This is the upright back of a forklift's carriage, 300 a year, standing on a crossbar and tied from behind by two 20 mm plates, centred 221 mm off the middle, that end 415 mm above its lower edge. A tall load may push its top edge back with 1.6 kN when the truck brakes, and a sprung flap, hinged 729 mm above the lower edge and 10 mm behind the front face, must be able to lie flat on that face. Behind the flap, 400 mm up, two 14 mm bosses come in at 185 mm off the middle and two springs, 18.4 mm across and 15 mm long when pressed, sit at 130 mm; an M30 × 1.5 sensor looks forward 70 mm up and 60 mm to the left, seen from the forks. There is 700 mm of width.

Everything behind the flap has to vanish into the plate, so I start from the springs: a 15 mm pocket with a sound floor needs 20 mm of thickness. S355 welds well to the rest of the carriage, and the outline, windows and holes are laser-cut.

The plate is 644 × 715 mm, so its top edge lies 14 mm below the hinge line. Solid it would weigh 72 kg; two windows take out 31. The lower one, 370 mm wide, fits between the rear plates. The upper one starts above them and can be 560 mm wide. Their corners have a 30 mm radius.

That leaves two posts of 42 × 20 mm. At the upper window's foot, 280 mm below the top, 1.6 kN bends them to 80 MPa, well under the 200 allowed. The spring pockets are milled to 22 mm, the boss holes are 16 mm, and the sensor screws straight into its tapped hole.

The model, in CadQuery:

```python
"""Carriage plate, drawn lying on its back: x = 0 is its middle, y = 185 its lower edge and z = 20 its front face."""

import cadquery as cq

CROSSBAR_TOP = 185
BACK_HALF = 322
BACK_TOP = 900
BACK_T = 20
FLAP_STOP = (185, 585)
FLAP_BOSS = (14, 16)
FLAP_SPRING_AT, SPRING_POCKET = (130, FLAP_STOP[1]), (22, 15)
PALLET_SWITCH_AT = (-60, 255)
PALLET_SWITCH_D = 30


def rect(u0, u1, v0, v1):
    """A block as thick as the plate, between u0 and u1 in x and v0 and v1 in y."""
    return cq.Workplane("XY").moveTo((u0 + u1) / 2, (v0 + v1) / 2).rect(u1 - u0, v1 - v0).extrude(BACK_T)


def window(u0, u1, v0, v1, r):
    return rect(u0, u1, v0, v1).edges("|Z").fillet(r)


def mirrored(spot):
    """The spot and its mirror image about x = 0."""
    return [spot, (-spot[0], spot[1])]


plate = (
    rect(-BACK_HALF, BACK_HALF, CROSSBAR_TOP, BACK_TOP)
    .cut(window(-185, 185, 350, 550, 30))
    .cut(window(-280, 280, 620, 845, 30))
)

result = (
    plate.faces(">Z").workplane(origin=(0, 0, BACK_T))
    .pushPoints([PALLET_SWITCH_AT]).hole(PALLET_SWITCH_D)
    .pushPoints(mirrored(FLAP_STOP)).hole(FLAP_BOSS[0] + 2)
    .pushPoints(mirrored(FLAP_SPRING_AT)).hole(SPRING_POCKET[0], SPRING_POCKET[1])
)
```
